This part joins the motor, gearbox and deck of a floor scrubber. Heights are from the floor, radii from the vertical motor axis.

- Deck: seat at 107, in a well of 235 mm diameter with a 204 mm opening. Four M6 screws come from below at radius 110, at 45° and every 90°.
- Gearbox: 201.9 mm diameter, gasket top at 110. Six M5 screws from below at radius 91, at 30° and every 60°, reach 119. Grease stays below. Pin heads reach 112.3 out to radius 58, the sun 121.5 at radius 13.
- Lower motor bearing: 35 x 11 mm, sealed on both sides, which keeps the grease out of the motor; underside at 125.
- Start switch: underside at 138, two M3 screws at radius 31, 0° and 180°.
- Motor housing: bore 135, outside 138, lower edge at 139.
- Stator: underside at 168, windings down to 146 within radius 54. Four M5 rods at radius 62.5, at 15° and every 90°.
- Rotor air gap 0.3 mm.
- Cooling air leaves here through about 1,000 mm²; splashes must drain.
- Carries up to 250 N; 1,500 a year.

Gearbox, motor and deck all meet here, so one casting serves as lid, lower bearing shield and fixing. It is A356, gravity die cast: the volume pays for a simple metal die, and the alloy takes threads directly.

The 0.3 mm air gap rules the machining. Bearing seat, spigot and stator supports are turned in one chucking, so they share one axis. The spigot is 134.94 mm across and rises 5 mm into the housing.

Four posts stand 24 mm above the spigot. They carry the stator at 168 and take the tie rods in M5 threads 10.5 mm deep. Between them the windings hang free.

The underside rises from 114 to 122 towards the centre, clear of the pin heads and sun.

Four openings, 26 mm wide and 10 mm high below the housing's edge, give 1,040 mm². The floor falls 2 mm outward to them, so water runs away from the bearing. The outside is powder coated, with the seats masked.

The model, in FreeCAD:

```python
"""Mounting ring."""

import FreeCAD as App
import Part
from FreeCAD import Vector
from math import cos, radians, sin, tan

DRAFT = 2
SEAT_Z = 107
DRIVE_BOLTS = [(110, 45 + 90 * k) for k in range(4)]  # radius and angle
RING_R, RING_EDGE_Z, RING_TOP, VENT_W, VENTS = 117, 122, 129, 26, (45, 135, 225, 315)
SHELL_R = 69
SHELL_T = 1.5
SHELL_Z = 139
SHELL_BORE_R, SPIGOT_IN, SPIGOT_H, LID_Z, DOME_Z = SHELL_R - SHELL_T, 57.5, 5, 114, 122
MOTOR_BEARING = 35
LOWER_Z = 125
EYE_R = 14.5
BOSS_R = 23
BOSS_Z = 138
STACK_Z = 168
TIE_BOLTS = [(62.5, 15 + 90 * k) for k in range(4)]
POST_W = 14  # the stator stands on four posts of the mounting ring, which take the tie rods
START_SCREWS = [(31, 0), (31, 180)]  # the contact plate of the centrifugal switch
GEAR_Z = 97.5
GEAR_W = 12
ROOM_R = 86
CASE_R = 101
CASE_TOP = GEAR_Z + GEAR_W
GASKET_T = 0.5  # oil-proof card, drawn at its free thickness; the screws squeeze it by a tenth
REGISTER_Z = CASE_TOP + GASKET_T
CASE_SCREWS = [(91, 30 + 60 * k) for k in range(6)]
AXIS = Vector(0, 0, 1)


def outline(corners):
    """A face through corners (u, v) or (u, v, radius), the first of them sharp."""
    points = [Vector(c[0], 0, c[1]) for c in corners]
    edges = []
    last = points[0]
    for k in range(1, len(corners)):
        corner = points[k]
        if len(corners[k]) == 3:
            radius = corners[k][2]
            back = (points[k - 1] - corner).normalize()
            ahead = (points[(k + 1) % len(points)] - corner).normalize()
            half = back.getAngle(ahead) / 2
            start = corner + back * (radius / tan(half))
            end = corner + ahead * (radius / tan(half))
            middle = corner + (back + ahead).normalize() * (radius / sin(half) - radius)
            edges.append(Part.LineSegment(last, start).toShape())
            edges.append(Part.Arc(start, middle, end).toShape())
            last = end
        else:
            edges.append(Part.LineSegment(last, corner).toShape())
            last = corner
    edges.append(Part.LineSegment(last, points[0]).toShape())
    return Part.Face(Part.Wire(edges))


def turned(corners):
    """The outline, revolved about the Z axis."""
    # the seam runs through a vent
    return outline(corners).rotated(Vector(), AXIS, VENTS[0]).revolve(Vector(), AXIS, 360)


def polar(r, angle, z):
    return Vector(r * cos(radians(angle)), r * sin(radians(angle)), z)


def tapped(places, z, d, pitch, depth, way=-1):
    """Blind threads from z, down (way -1) or up (way 1), with their drilled run-out."""
    holes = []
    for r, angle in places:
        thread = Part.makeCylinder(d / 2, depth, polar(r, angle, z), AXIS * way)
        drilled = Part.makeCylinder((d - pitch) / 2, depth + 1.6 * pitch, polar(r, angle, z), AXIS * way)
        holes.append(thread.fuse(drilled))
    return Part.makeCompound(holes)


SPIGOT_R = SHELL_BORE_R - 0.03
SPIGOT_TOP = SHELL_Z + SPIGOT_H
MOTOR_SEAT_R = MOTOR_BEARING / 2 + 0.005
RING_UNDER = [(RING_R, SEAT_Z + 0.5), (RING_R - 0.5, SEAT_Z), (CASE_R, SEAT_Z), (CASE_R, REGISTER_Z), (ROOM_R, REGISTER_Z), (ROOM_R - 0.3, LID_Z), (60, DOME_Z), (EYE_R, DOME_Z)]
RING_SEAT = [(EYE_R, LOWER_Z), (MOTOR_SEAT_R, LOWER_Z), (MOTOR_SEAT_R, BOSS_Z - 0.5), (MOTOR_SEAT_R + 0.5, BOSS_Z)]
RING_FLOOR = [(BOSS_R, BOSS_Z), (BOSS_R + 0.3, RING_TOP + 2, 2), (SPIGOT_IN - 0.5, RING_TOP, 2)]  # it drains to the vents
RING_OVER = [(SPIGOT_R - 0.5, SPIGOT_TOP), (SPIGOT_R, SPIGOT_TOP - 1), (SPIGOT_R, SHELL_Z), (SHELL_R, SHELL_Z), (SHELL_R, RING_TOP, 3), (RING_R, RING_EDGE_Z, 3)]
RING_POST = [(SPIGOT_IN + 0.8, STACK_Z), (SPIGOT_R - 0.5, STACK_Z)]
CASE_TAP = 10.5
DRIVE_TAP = 11
TIE_TAP = 10.5
START_TAP = 7


def post_at(r, angle):
    """A drafted block that spans the wall of the spigot."""
    x = r - 10
    low = POST_W / 2
    high = low - 30 * tan(radians(DRAFT))
    end = Part.makePolygon([
        Vector(x, -low, SPIGOT_TOP),
        Vector(x, low, SPIGOT_TOP),
        Vector(x, high, SPIGOT_TOP + 30),
        Vector(x, -high, SPIGOT_TOP + 30),
        Vector(x, -low, SPIGOT_TOP),
    ])
    return Part.Face(end).extrude(Vector(20, 0, 0)).rotated(Vector(), AXIS, angle)


def vent_at(r, angle):
    """A vent, open upwards and wider at the top."""
    spread = 2 * 20 * tan(radians(DRAFT))
    wires = []
    for z, length, width in ((RING_TOP, 26, VENT_W), (RING_TOP + 20, 26 + spread, VENT_W + spread)):
        u, v = length / 2, width / 2
        wires.append(Part.makePolygon([
            Vector(r - u, -v, z),
            Vector(r + u, -v, z),
            Vector(r + u, v, z),
            Vector(r - u, v, z),
            Vector(r - u, -v, z),
        ]))
    return Part.makeLoft(wires, True).rotated(Vector(), AXIS, angle)


def ring_body(section):
    posts = Part.makeCompound([post_at(r, angle) for r, angle in TIE_BOLTS])
    gaps = Part.makeCylinder(SHELL_R, 30, Vector(0, 0, SPIGOT_TOP)).cut(posts)
    bosses = [Part.makeCone(4.9, 4.5, BOSS_Z - RING_TOP, polar(r, angle, RING_TOP)) for r, angle in START_SCREWS]
    vents = Part.makeCompound([vent_at(SHELL_R - 4, angle) for angle in VENTS])
    return turned(section).cut(gaps).multiFuse(bosses).cut(vents)


result = (
    ring_body(RING_UNDER + RING_SEAT + RING_FLOOR + RING_POST + RING_OVER)
    .cut(tapped(CASE_SCREWS, REGISTER_Z, 5, 0.8, CASE_TAP, way=1))
    .cut(tapped(DRIVE_BOLTS, SEAT_Z, 6, 1, DRIVE_TAP, way=1))
    .cut(tapped(TIE_BOLTS, STACK_Z, 5, 0.8, TIE_TAP))
    .cut(tapped(START_SCREWS, BOSS_Z, 3, 0.5, START_TAP))
)
Part.show(result)
```
